A steel cover strip, 23 mm wide and 0.1 mm thick, lies on top of a linear axis at z 39.8 and turns up at each end against a block's upright face. Design the piece that holds it there; the strip may pull with 20 N. The face stands 8 mm outside the profile's end and has two M3 threads, 7.6 mm deep, at x ±14 and z 45.5. The profile's top is at z 40. At the end of its stroke the carriage stops 11 mm inside the profile's end, and its soft stop may give a few millimetres more. The tool plate passes at z 52. Fitters must be able to change the strip from the carriage's side. Make 2,000 a year.

The strip is pinched between this clamp and the block, so one flat face and two screws along the axis are enough. It is milled from 6061-T6 flat bar in two set-ups.

The screws sit outside the strip: the 3.2 mm holes start 12.4 mm from the middle and the strip ends at 11.5, so it needs no holes. The lower edge of the pinching face has a 1 mm radius, round which the strip turns up without a sharp crease.

The clamp is 12 mm long and ends 4.1 mm inside the profile's end, 6.9 mm short of the carriage. Corner pockets 3 mm deep sink the M3 heads flush and leave them open to a key. The underside at z 40.3 clears the profile by 0.3 mm and the flat part of the strip by 0.4 mm. The top is at z 48.5, 3.5 mm under the tool plate.

The model, in CadQuery:

```python
"""Strip clamp. The face that pinches the strip is y = 0."""

import math
import cadquery as cq

M3_CLOSE = 3.2
BLOCK_W = 39.5
BLOCK_Z1 = 48.5
CREST_W = 33.5
CREST_R = 2
HEAD_BORE = 6.2
CLAMP_L, CLAMP_Z, CLAMP_SINK, CLAMP_BREAK, CLAMP_R = 12, 40.3, 3, 0.8, 1.5
CLAMP_SCREW_X = 14
CLAMP_SCREW_Z = 45.5
FOLD_R = 1

CLAMP_SCREWS = [(-CLAMP_SCREW_X, CLAMP_SCREW_Z), (CLAMP_SCREW_X, CLAMP_SCREW_Z)]
CLAMP_POCKET_R = HEAD_BORE / 2

clamp = (
    cq.Workplane("XZ")
    .center(0, (CLAMP_Z + BLOCK_Z1) / 2)
    .rect(CREST_W, BLOCK_Z1 - CLAMP_Z)
    .extrude(-CLAMP_L)
    .edges("|Y").edges("<Z").fillet(CLAMP_R)
    .edges("|Y").edges(">Z").fillet(CREST_R)
)

# corner pockets for the screw heads
pockets = (
    cq.Workplane("XZ", origin=(0, CLAMP_L, 0))
    .pushPoints([(x + math.copysign(CLAMP_POCKET_R, x), z + CLAMP_POCKET_R) for x, z in CLAMP_SCREWS])
    .rect(4 * CLAMP_POCKET_R, 4 * CLAMP_POCKET_R)
    .extrude(CLAMP_SINK)
    .edges("|Y").fillet(CLAMP_POCKET_R)
)
clamp = clamp.cut(pockets)

clamp = clamp.copyWorkplane(cq.Workplane("XZ")).pushPoints(CLAMP_SCREWS).hole(M3_CLOSE)

clamp = (
    clamp.edges("|X")
    .edges(cq.selectors.NearestToPointSelector((0, CLAMP_L, BLOCK_Z1)))
    .chamfer(CLAMP_BREAK)
)

# the strip turns up round this edge
fold_mid = FOLD_R * (1 - math.sqrt(0.5))
fold = (
    cq.Workplane("YZ", origin=(0, 0, CLAMP_Z))
    .moveTo(FOLD_R, 0)
    .threePointArc((fold_mid, fold_mid), (0, FOLD_R))
    .lineTo(-FOLD_R, FOLD_R)
    .lineTo(-FOLD_R, -FOLD_R)
    .lineTo(FOLD_R, -FOLD_R)
    .close()
    .extrude(BLOCK_W / 2, both=True)
)

result = clamp.cut(fold)
```
